A painting robot needs an upright pole behind its cabinet to keep an air hose off the wet work. It stands on a steel foot: a flat collar, taken as zero height, with a 40.15 mm round plug rising 84 mm above it. The plug has one M5 thread in its side, 34 mm up, reached from inside the cabinet. About 50 mm up, the pole passes a rubber mat with an opening 45.45 mm wide. The top should be 800 to 1,000 mm up, and a snagged hose may pull there sideways with 50 N. It is wiped with solvent and stays in view. Twenty a year will do.

The plug and the opening between them call for a tube, and a stock size fits both: 44.45 mm outside with a 2 mm wall. Its 40.45 mm bore slides over the plug with 0.3 mm of play, and it leaves about half a millimetre each side in the mat.

I saw it from 6061-T6 tube to 908 mm and drill one 5.5 mm hole through one wall, 34 mm from the lower end. A single screw there stops it turning or lifting, while the plug takes the bending.

With 50 N at the top, the free 824 mm above the plug give 41 N m. On 2,710 mm³ that is 15 MPa, and the tube bends by about 2 mm. Polishing suits a part that is wiped often, as there is no paint to wear through.

The part in build123d (millimetres):

```python
"""Mast."""

from build123d import *

COVER_T = 2.28
STEEL_T = 2.66
RAKE_Z = 565
MAST_D = 44.45
MAST_WALL = 2
MAST_TOP = 1478
TUBE = 38.1
SHELF_Z = RAKE_Z - 2 - COVER_T
BEARER_Z = SHELF_Z - STEEL_T - TUBE / 2
MAST_Z = BEARER_Z + TUBE / 2
MAST_FOOT_T = 6
MAST_PIN_Z = 40
CLEAR = {2: 2.4, 2.5: 2.9, 3: 3.4, 4: 4.5, 5: 5.5, 6: 6.6, 8: 9, 10: 11}
DOWN = (Align.CENTER, Align.CENTER, Align.MAX)


def outline(points, plane=Plane.XY):
    """A closed outline. A third number rounds that corner, or chamfers it if negative."""
    with BuildSketch(plane) as sketch:
        with BuildLine():
            Polyline([p[:2] for p in points], close=True)
        make_face()
        for x, y, *edge in points:
            if edge and edge[0]:
                corner = sketch.vertices().sort_by_distance((x, y, 0))[0]
                fillet(corner, edge[0]) if edge[0] > 0 else chamfer(corner, -edge[0])
    return sketch.sketch


def section(points):
    """The half section (radius, z) of a round piece."""
    return outline(points, Plane.XZ)


def sleeve(bore, outside, low, high, edge=0):
    return section([(bore / 2, low, -edge), (outside / 2, low, -edge), (outside / 2, high, -edge), (bore / 2, high, -edge)])


def facing(at, way):
    """A place on a face whose outward normal is way."""
    return Location(Plane(at, z_dir=way))


def drilled(places, d, depth):
    with Locations(*places):
        Cylinder(d / 2, depth, align=DOWN, mode=Mode.SUBTRACT)


MAST_L = MAST_TOP - 6 - MAST_Z - MAST_FOOT_T

with BuildPart() as mast:
    revolve(sleeve(MAST_D - 2 * MAST_WALL, MAST_D, 0, MAST_L), Axis.Z)
    drilled([facing((0, -MAST_D / 2, MAST_PIN_Z - MAST_FOOT_T), (0, -1, 0))], CLEAR[5], MAST_WALL + 1)

result = mast.part
```
